- Holds a small plastic roller in the fork of a floor robot's front caster.
- Roller: 21 mm long, bore 3.2 mm at its middle and wider at the ends, so the load arrives at mid-length.
- Fork: two nylon cheeks 22 mm apart, each about 2 mm thick, with a round seat of 2.45 mm. Each seat opens downward through a throat of 1.8 mm that can spring apart.
- The axle must push in from below by hand and stay between the cheeks.
- Ends may reach 15 mm from the middle.
- Load 11 N steady, 40 N in a shock; wet floors and detergent.
- Quantity: 200,000 a year.

The seats are smaller than the roller's bore, and that difference can do a job. A 3 mm body, 22 mm long, fills the gap between the cheeks, and 2.4 mm journals at its ends snap into the seats. The shoulders then stop the axle from sliding out sideways, with no clip or extra piece.

The journals are 2.2 mm long, enough to cross the whole cheek. Overall length is 26.4 mm.

With 40 N at the middle and about 24 mm between supports, the bending moment is 40 x 24/4 = 240 N mm. On 3 mm that is 91 MPa, far below the yield of ferritic stainless steel, which also stands the wet floor without plating.

A header cuts the wire and extrudes both journals without chips, so at this quantity it beats turning. Small cones ease the shoulders.

The part in FreeCAD (millimetres):

```python
"""Caster axle."""

import FreeCAD as App
import Part
from FreeCAD import Vector

CASTER_PIN = (3, 22, 2.4, 2.2)  # the roller's axle and its two journals, which snap into the fork


def turned(profile):
    """The profile, in radius and height, revolved about z."""
    points = [Vector(r, 0, z) for r, z in profile]
    face = Part.Face(Part.makePolygon(points + points[:1]))
    return face.revolve(Vector(0, 0, 0), Vector(0, 0, 1), 360)


def caster_axle_profile():
    d, length, journal_d, journal_length = CASTER_PIN
    half = [(d / 2, length / 2 - 0.2), (journal_d / 2, length / 2), (journal_d / 2, length / 2 + journal_length), (0, length / 2 + journal_length)]
    return [(r, -z) for r, z in half[::-1]] + half


result = turned(caster_axle_profile())
Part.show(result)
```
